This part holds an animatronic thumb's knuckle and lets the whole thumb swing. Datum: middle of the knuckle axle (x), z along the swing axis toward the tip, y to the thumb's back. The swing axis lies at x 1.5.

- Thumb hub: 12 wide, radius 9, on a 4 mm axle with M3 end.
- Fixed pins beside the axle: 2.5 mm at y 5.2, z 2.1; M2, from the +x side only, at y −6.2, z −0.8.
- Curl ropes: 0.9 mm, at x 2.7, tangent to radius 8.45 at front and back. Their 2 mm sheaths come up along the swing axis.
- Swing bush: bore 10, 9 long, upper end at z −22.2.
- Swing rope: radius 6.8 at z −18.7, with a 2 × 2.6 nipple at its middle.
- Swing stop: a fixed 3 mm tooth, 7.8 from the swing axis, up to z −20.4; about 95° of travel. Seen from the fork, the tooth goes from 198° to 294° round that axis, counted from x toward y.

Ropes pull 140 N. The thumb's tip, 71 mm from the knuckle, presses with 17 N.

The curl sheaths arrive along the swing axis, so the fork stands on a hollow post and the two are one piece of 7075-T6. Swinging then twists the sheaths but hardly changes their length.

The post is 10 mm outside and 7 mm inside. The thumb's 17 N acts 93 mm above the bush: 1.6 N m on 75 mm³ is 21 MPa. A circlip below the bush holds the post.

The bore stops at z −22.5. Two slanted holes lead on from there, each with a sheath seat 7 mm deep, so the metal takes the sheaths' push and the ropes leave on a tangent to the hub.

Between post and fork is a 15 mm drum with a groove for the swing rope and a blind hole for its nipple. A curved notch under the drum meets the tooth at both ends of the swing.

The cheeks stand 12.4 mm apart and are 1.8 mm thick, with bosses round the axle.

The model, in build123d:

```python
"""Thumb fork."""

from functools import cache
from math import asin, atan2, cos, dist, pi, radians, sin
from build123d import *

SWING_RANGE = (-70, 20)
STOP_OVERRUN = 2
GROOVE_X, GROOVE_W, GROOVE_R = 2.7, 1.2, 8
WIRE_D = 0.9
WIRE_HOLE, SHEATH_SEAT = 1.5, 2.2
WIRE_R = GROOVE_R + WIRE_D / 2
SLEEVE_SEAT = 2.1
ANCHOR = (5.6, -40)
STOP = (6.2, 125)
ANCHOR_D = 2.5
AXLE_D = 4
PLAY = 0.05
ANCHOR_EYE_R = 3.2
CHEEK_IN, CHEEK_OUT, BOSS_R, BOSS_X, NUT_X = 6.2, 8, 3.6, 9, -10.2
THUMB_TWIST = -36
THUMB_OPEN = 28  # the open thumb lies back from its post
THUMB_FLOOR, THUMB_FOOT, THUMB_HALF = -11.5, -14.5, 7.6
THUMB_SLOPE, THUMB_SEAT = 17.5, 7  # the curling wires leave their sheaths on tangents to the groove
POST_X, POST_D, POST_BORE, POST_END = 1.5, 10, 7, -33.5  # the swing post is one piece with the fork
POST_DRUM_R, POST_DRUM_LOW, POST_WIRE_R, POST_GROOVE, NIPPLE_AT, NIPPLE_FLOOR = 7.5, -22.2, 6.8, -18.7, 50, 5
POST_BUSH_L = 9
POST_CLIP = (9.6, 1.1)
BLOCK_TOP = -22.5
TOOTH_AT = (7.8, 185)
TOOTH_D = 3
NOTCH_DEEP = 2
LEAD_IN = 0.3
PIN_LEAD_IN = 0.2
UP = (Align.CENTER, Align.CENTER, Align.MIN)
DOWN = (Align.CENTER, Align.CENTER, Align.MAX)


def polar(radius, angle):
    """y and z of a pin in a digit's frame."""
    return -radius * sin(radians(angle)), radius * cos(radians(angle))


def side(x):
    """The sketch plane (y, z) at x; it faces +x."""
    return Plane.YZ.offset(x)


def aim(at, way):
    """The place of a screw, pin or hole: its origin, and the way that its head looks."""
    return Plane(origin=at, z_dir=way).location


def belt(*wheels):
    """The face inside a belt laid anticlockwise round circles (u, v, radius); radius 0 is a corner, a negative one a hollow."""
    normals = [atan2(b[1] - a[1], b[0] - a[0]) - pi / 2 + asin((a[2] - b[2]) / dist(a[:2], b[:2])) for a, b in zip(wheels, wheels[1:] + wheels[:1])]
    rim = lambda wheel, normal: (wheel[0] + wheel[2] * cos(normal), wheel[1] + wheel[2] * sin(normal))
    with BuildSketch() as face:
        with BuildLine():
            for k, wheel in enumerate(wheels):
                enter, leave = normals[k - 1], normals[k]
                sweep = (leave - enter) % (2 * pi) if wheel[2] > 0 else -((enter - leave) % (2 * pi))
                if wheel[2]:
                    ThreePointArc(rim(wheel, enter), rim(wheel, enter + sweep / 2), rim(wheel, leave))
                Line(rim(wheel, leave), rim(wheels[(k + 1) % len(wheels)], leave))
        make_face()
    return face.sketch


def arc_slot(radius, start, end, width):
    """A curved slot about the sketch's origin, between two angles counted anticlockwise from the sketch's y axis."""
    with BuildSketch() as slot:
        with BuildLine(mode=Mode.PRIVATE) as line:
            CenterArc((0, 0), radius, 90 + start, end - start)
        SlotArc(line.edges()[0], width)
    return slot.sketch


def lead_in_hole(d, depth=None):
    """A seat whose mouth is chamfered."""
    CounterSinkHole(d / 2, d / 2 + LEAD_IN, depth, counter_sink_angle=90)


def pin_hole(d, depth=None):
    """A reamed hole with a lead-in for its pin."""
    CounterSinkHole(d / 2, d / 2 + PIN_LEAD_IN, depth, counter_sink_angle=90)


NIPPLE = Rot(0, 0, NIPPLE_AT) * Plane(origin=(NIPPLE_FLOOR, 0, POST_GROOVE), x_dir=(0, 1, 0), z_dir=(1, 0, 0)).location


def cheeks(outline, turn):
    """A fork's blank: its outline between the cheeks' outer faces, the axle's bosses, and the holes for axle, anchor pin and stop screw."""
    with BuildPart() as fork:
        extrude(side(-CHEEK_OUT) * outline, 2 * CHEEK_OUT)
        with BuildSketch(side(NUT_X)):
            Circle(BOSS_R)
        extrude(amount=BOSS_X - NUT_X)
        with Locations(side(0)):
            Cylinder(AXLE_D / 2, 2 * BOSS_X, align=UP, mode=Mode.SUBTRACT)
            Hole(3 / 2)  # M3
            with Locations(polar(STOP[0], STOP[1] + turn)):
                Cylinder(2 / 2, 2 * BOSS_X, align=UP, mode=Mode.SUBTRACT)  # M2
        with Locations(side(CHEEK_OUT) * Pos(*polar(ANCHOR[0], ANCHOR[1] + turn))):
            pin_hole(ANCHOR_D)
    return fork.part


def wire_way(slope, z, way=1):
    """The place at height z on a tangent to the knuckle's groove, on the back (1) or the palm side (-1). It looks away from the knuckle."""
    return aim((GROOVE_X, way * (WIRE_R + z * sin(radians(slope))) / cos(radians(slope)), z), (0, -way * sin(radians(slope)), -cos(radians(slope))))


THUMB_WAYS = [wire_way(THUMB_SLOPE, BLOCK_TOP, way) for way in (-1, 1)]
POST_CLIP_Z = POST_DRUM_LOW - POST_BUSH_L - PLAY - POST_CLIP[1]


def thumb_outline():
    anchor, stop = polar(ANCHOR[0], ANCHOR[1] - THUMB_OPEN), polar(STOP[0], STOP[1] - THUMB_OPEN)
    return belt((-THUMB_HALF, THUMB_FOOT, 0), (THUMB_HALF, THUMB_FOOT, 0), (*anchor, ANCHOR_EYE_R), (0, 0, 4.4), (*stop, 2.6))


def swing_notch():
    """About the post's axis; the fixed tooth meets its ends."""
    at = TOOTH_AT[1] - THUMB_TWIST - 90
    return arc_slot(TOOTH_AT[0], at - SWING_RANGE[1] - STOP_OVERRUN, at - SWING_RANGE[0] + STOP_OVERRUN, TOOTH_D + 0.2)


@cache
def make_thumb_fork():
    with BuildPart() as post:  # hollow, so that the curling sheaths pass on the swing axis
        with Locations((0, 0, THUMB_FOOT)):
            Cylinder(POST_DRUM_R, THUMB_FOOT - POST_DRUM_LOW, align=DOWN)
            Cylinder((POST_D - 0.03) / 2, THUMB_FOOT - POST_END, align=DOWN)
        for z, inner, width in ((POST_GROOVE - GROOVE_W / 2, POST_WIRE_R - WIRE_D / 2, GROOVE_W), (POST_CLIP_Z, POST_CLIP[0] / 2, POST_CLIP[1])):  # for the swing wire and the circlip
            with BuildSketch(Plane.XY.offset(z)):
                Circle(2 * POST_DRUM_R)
                Circle(inner, mode=Mode.SUBTRACT)
            extrude(amount=width, mode=Mode.SUBTRACT)
        extrude(Pos(0, 0, POST_DRUM_LOW) * swing_notch(), NOTCH_DEEP, mode=Mode.SUBTRACT)
        with Locations(aim((0, 0, POST_END), (0, 0, -1))):
            lead_in_hole(POST_BORE, BLOCK_TOP - POST_END)
        with Locations(NIPPLE):  # the swing wire's pull keeps its nipple in this hole
            Cylinder(SLEEVE_SEAT / 2, POST_DRUM_R, align=UP, mode=Mode.SUBTRACT)
    with BuildPart() as fork:
        add(cheeks(thumb_outline(), -THUMB_OPEN))
        with Locations((0, 0, THUMB_FLOOR)):
            Box(2 * CHEEK_IN, 30, 30, align=UP, mode=Mode.SUBTRACT)
        add(Pos(POST_X, 0, 0) * post.part)
        with Locations(*THUMB_WAYS):  # the two wires, and the seats of their sheaths
            Cylinder(WIRE_HOLE / 2, 13, align=DOWN, mode=Mode.SUBTRACT)
            Cylinder(SHEATH_SEAT / 2, 2 * THUMB_SEAT, mode=Mode.SUBTRACT)
    return fork.part


result = make_thumb_fork()
```
